- Keeps a film of oil on a chromed guide shaft, so that the plain bushes of a gripper jaw run for long without service.
- The shaft is 24.94 mm in diameter and slides through, 100 mm each way, at about 77 mm/s.
- The part lies in a round seat in the jaw, 30.4 mm across and 3 mm deep, on the shaft's axis. A bush lies behind it, and a polyurethane wiper closes the seat in front.
- Some casting grit and coolant may get past the wiper.
- It carries no load beyond the wiper's light pressure.
- There are four in a gripper, which makes 2,000 a year.

To oil the shaft, this ring has to store oil and touch the shaft all round without braking it. Felt does both, and it is soaked before fitting.

The hole is 24.8 mm, so the felt grips the 24.94 mm shaft by 0.14 mm. That keeps contact with very little drag. Outside it is 30.4 mm and 3 mm thick, filling the seat, so that it holds as much oil as the room allows and can't wander.

A flat ring from sheet needs nothing more than a die. One stroke cuts both circles, and felt doesn't need closer edges than that.

The part in build123d (millimetres):

```python
"""Upper wick."""

from build123d import *

UPPER_D = 25
WIPER_BARB = 0.8
UPPER_WIPER = 32
WICK_L = 3
WICK_GRIP = 0.2
UPPER_WICK = UPPER_WIPER - 2 * WIPER_BARB
DOWN = (Align.CENTER, Align.CENTER, Align.MAX)
UP = (Align.CENTER, Align.CENTER, Align.MIN)


def on_z(z, way, points):
    """Places (x, y) on a face that looks along z."""
    return [Plane((x, y, z), z_dir=(0, 0, way)) for x, y in points]


def hole(places, d, depth, lead=0):
    """A hole at each place, with a 45 degree lead-in."""
    with Locations(*places):
        Cylinder(d / 2, depth, align=DOWN, mode=Mode.SUBTRACT)
        if lead:
            Cone(d / 2, d / 2 + lead, lead, align=DOWN, mode=Mode.SUBTRACT)


inside = UPPER_D - WICK_GRIP
outside = UPPER_WICK
length = WICK_L
lead = 0

with BuildPart() as part:
    Cylinder(outside / 2, length, align=UP)
    if lead:
        chamfer(part.edges().filter_by(GeomType.CIRCLE).sort_by(Axis.Z)[-1], lead)
    hole(on_z(length, 1, [(0, 0)]), inside, length, lead)

result = part.part
```
